Staff look through this window in the door of a cleanroom pass-through chamber. Goods sensitive to static pass close to it.

Interfaces, from the centre of the stiffening frame that surrounds it:
- The frame's inside measures 833 mm wide and 858 mm high.
- The visible opening is 788 x 808 mm, centred 2.5 mm to the right.
- Sealing tape 10 mm wide runs round that opening on both faces. It is 3 mm thick when free and works squeezed by a third. Pane and tapes share a depth of 10 mm.
- The lower edge stands on two blocks 3 mm thick.

Conditions:
- air pressure difference up to 30 Pa
- 15 to 49 °C, fitted at about 20 °C
- wiped with 70% isopropanol
- must not hold a charge; the tape conducts to earth

Yearly need: 400.

Static and alcohol decide the material. Ordinary acrylic holds a charge and can craze under alcohol, so I choose a static-dissipative grade of PVC. It is cut on a router, since a laser would release corrosive fumes from PVC.

The thickness is 6 mm, which fills the depth left between the squeezed tapes. At 30 Pa the pane then bows about 0.8 mm. A 3 mm sheet would bow several times as far.

The outline is 827 x 852 mm, which leaves 3 mm to the frame all round. PVC grows about 0.07 mm per metre and degree, so the height gains 1.7 mm between 20 and 49 °C and the gap stays open. The pane laps the visible opening by 17 mm on the right and 22 mm on the other sides, enough for the 10 mm tape everywhere. Corners are rounded to 6 mm, so they don't chip or start cracks.

The model, in FreeCAD:

```python
"""Pane."""

import FreeCAD as App
import Part
from FreeCAD import Vector

PANE, PANE_R, PANE_GAP = 6, 6, 3  # the gap to the cores lets the pane grow
CORE_W, CORE_LEFT, CORE_RIGHT, CORE_TOP = 16, -437, 412, 437  # flat bars inside the door, and their centre lines
CORE_SPAN = CORE_RIGHT - CORE_LEFT
w = CORE_SPAN - CORE_W - 2 * PANE_GAP
h = 2 * CORE_TOP - CORE_W - 2 * PANE_GAP
r = PANE_R
t = PANE

plate = Part.makeBox(w, h, t, Vector(-w / 2, -h / 2, 0))
corners = [e for e in plate.Edges if abs(e.CenterOfMass.z - t / 2) < 1e-6]
plate = plate.makeFillet(r, corners)

result = plate
Part.show(result)
```
